- Front wall of a driverless carrier, from 23 to 308 mm above the floor; carries its controls.
- Datum: vehicle centre and floor.
- Outline, set by the vehicle: 560 wide, front bow R800 reaching 425 ahead, corners R60. Side panels end 289.5 ahead.
- Fittings on the bow (across; height):
  - buttons, 22.3 hole: ±197; 255
  - isolator, 16 hole and four M4 on a 54 square: 0; 245
  - meter, 56 × 28 body: 0; 178
  - obstacle sensor, 69 × 32 body: 0; 91
  - bumper, M3 screws: 0, ±100, ±195; 38; its 7 mm lead hole: 30; 38
- Light lenses, 8 high at 166, run from 197 across round each corner to 320 ahead. Each has a 6 mm notch in its back where bow meets corner.
- Rub strips, M5: flanks, 303 ahead; 91 and 121.
- Welded inside: a 1.5 mm cap flush with the top edge; a 3 mm foot, its underside 30 above the floor; six M4 studs for cable hub, bumper monitor and cable clamp (across; height): 96; 59, 117, 153 and 257, and -90; 222 and 268.
- Knocks, dust; 200 a year.

At 200 a year I want no press tool, so the cover is one strip of 1.5 mm DC01, about 716 × 285. The laser cuts every opening while it is flat. It is then rolled to the R800 bow and the two R60 corners. Cap, foot and studs are welded in before it is painted, as welding would burn the paint.

Rolling is what the openings must survive. The light slots are the risk: each is 8.5 high and runs right round a corner, and would gape as the sheet bends. I leave a 5 mm bridge across each slot where bow meets corner. The lens's notch passes over it.

The meter and the sensor get openings 0.4 larger than their bodies. The screw holes for bumper and rub strips are wider than usual, because a rolled sheet never lands exactly: 4.0 for the bumper's M3 and 6.5 for the rub strips' M5. The flanks start 290 ahead of the centre, which leaves a 0.5 mm joint to the side panels.

The model, in OpenSCAD:

```openscad
// Control cover, drawn about the vehicle's centre with the front at -y; z = 0 is its lower edge, 23 above the floor.

$fn = 96;
EPS = 0.01;

SKIN = 1.52;
// clearance holes, ISO 273
CLEAR_3 = 3.4;
CLEAR_4 = 4.5;
CLEAR_5 = 5.5;
SIDES = [-1, 1];  // left and right; the control end faces -y

function quad(x, y) = [for (j = SIDES, i = SIDES) [i * x, j * y]];

HALF_W = 280;
HALF_L = 425;
BOW_R = 800;
CORNER_R = 60;
BODY_Z0 = 23;
BODY_Z1 = 308;
BODY_H = BODY_Z1 - BODY_Z0;
BOW_ANGLE = asin((HALF_W - CORNER_R) / (BOW_R - CORNER_R));
BOW_Y = BOW_R - HALF_L;  // centre of the control end's bow
CORNER_X = HALF_W - CORNER_R;
CORNER_Y = BOW_Y - (BOW_R - CORNER_R) * cos(BOW_ANGLE);
SEAM_Y = 290;
STRIP_Z = 106;
STRIP_SCREWS = concat(quad(303, 15), quad(110, 15));
BUMPER_D = 22;
BUMPER_RAIL_Z = 38;
BUMPER_SCREW_X = [-195, -100, 0, 100, 195];
BUMPER_LEAD_X = 30;
BUMPER_LEAD_D = 7;
LIGHT_Z = 166;
LIGHT_H = 8;
LIGHT_X = 197;
LIGHT_Y = 320;
BRIDGE_W = 5;  // a bridge behind each lens keeps its slot from opening in the rolls
BUTTON_X = 197;
BUTTON_Z = 255;
BUTTON_HOLE = 22.3;
ISOLATOR_Z = 245;
ISOLATOR_HOLE = 16;
ISOLATOR_SCREWS = quad(27, 27);
METER_Z = 178;
METER_BODY = [56, 28];
WINDOW_Z = 91;
WINDOW_BODY = [69, 32];

function arc(centre, r, from, to, steps) =
    [for (i = [0:steps]) let (a = from + (to - from) * i / steps) centre + r * [cos(a), sin(a)]];

// A point on the control end's bow, so far under the outer face.
function bow_point(x, depth) =
    let (a = asin(x / BOW_R)) [(BOW_R - depth) * sin(a), BOW_Y - (BOW_R - depth) * cos(a)];

// A place on the control end's wall, z outward and y up, just clear of the outer face.
module wall(x, z) {
    translate([0, BOW_Y, z - BODY_Z0])
        rotate([0, 0, asin(x / BOW_R)])
            translate([0, -BOW_R - SKIN, 0])
                rotate([90, 0, 0])
                    children();
}

// A place at the left or right, z outward and y up.
module on_side(side, x, y = 0, z = 0) {
    translate([side * x, y, z])
        rotate([90, 0, side * 90])
            children();
}

// The control end's half of the outline: straight flanks, bowed end and round corners.
module plan(inset = 0) {
    bow = arc([0, BOW_Y], BOW_R - inset, 270 - BOW_ANGLE, 270 + BOW_ANGLE, 96);
    polygon(concat(
        [[inset - HALF_W, 0]],
        arc([-CORNER_X, CORNER_Y], CORNER_R - inset, 180, 270 - BOW_ANGLE, 48),
        [for (i = [1:len(bow) - 2]) bow[i]],
        arc([CORNER_X, CORNER_Y], CORNER_R - inset, 270 + BOW_ANGLE, 360, 48),
        [[HALF_W - inset, 0]]
    ));
}

// The strip between two insets of the outline, as far as it lies in a polygon.
module band(outer, inner, corners) {
    intersection() {
        difference() {
            plan(outer);
            plan(inner);
        }
        polygon(corners);
    }
}

// The corners of all that lies toward the control end from -y.
function beyond(y, half = 2 * HALF_W) =
    [[-half, -y], [-half, -2 * HALF_L], [half, -2 * HALF_L], [half, -y]];

// A hole down from its place.
module drill(d, depth) {
    translate([0, 0, -depth])
        cylinder(d = d, h = depth);
}

// A rounded rectangle, raised from z0 to z1.
module slab(width, length, radius, z0, z1) {
    translate([0, 0, z0])
        linear_extrude(z1 - z0)
            offset(r = radius)
                square([width - 2 * radius, length - 2 * radius], center = true);
}

// The run of a light round the right corner of the control end, longer by so much at each end.
module light_band(outer, inner, more = 0) {
    band(outer, inner, [
        bow_point(LIGHT_X - more, -BUMPER_D),
        [2 * HALF_W, -2 * HALF_L],
        [2 * HALF_W, more - LIGHT_Y],
        [CORNER_X, more - LIGHT_Y],
        bow_point(LIGHT_X - more, BUMPER_D)
    ]);
}

module light_slot() {
    translate([0, 0, LIGHT_Z - BODY_Z0])
        linear_extrude(LIGHT_H + 0.5, center = true)
            difference() {
                light_band(-SKIN, 2 * SKIN, 0.4);
                // where bow and corner meet, y inward
                translate([0, BOW_Y])
                    rotate(BOW_ANGLE)
                        translate([-1, -BOW_R])
                            square([BRIDGE_W, 8 * SKIN], center = true);
            }
}

difference() {
    linear_extrude(BODY_H)
        band(0, SKIN, beyond(SEAM_Y));

    light_slot();
    mirror([1, 0, 0])
        light_slot();

    for (s = SIDES, p = STRIP_SCREWS)
        if (p[0] < -SEAM_Y)
            on_side(s, HALF_W + EPS, p[0], STRIP_Z - BODY_Z0 + p[1])
                drill(CLEAR_5 + 1, SKIN + 2 * EPS);

    for (x = BUMPER_SCREW_X)
        wall(x, BUMPER_RAIL_Z)
            drill(CLEAR_3 + 0.6, 3 * SKIN);
    wall(BUMPER_LEAD_X, BUMPER_RAIL_Z)
        drill(BUMPER_LEAD_D, 3 * SKIN);

    for (opening = [[WINDOW_Z, WINDOW_BODY], [METER_Z, METER_BODY]])
        wall(0, opening[0])
            slab(opening[1][0] + 0.4, opening[1][1] + 0.4, 1, -4 * SKIN, 0);

    for (s = SIDES)
        wall(s * BUTTON_X, BUTTON_Z)
            drill(BUTTON_HOLE, 3 * SKIN);

    wall(0, ISOLATOR_Z) {
        drill(ISOLATOR_HOLE, 3 * SKIN);
        for (p = ISOLATOR_SCREWS)
            translate(p)
                drill(CLEAR_4, 3 * SKIN);
    }
}
```
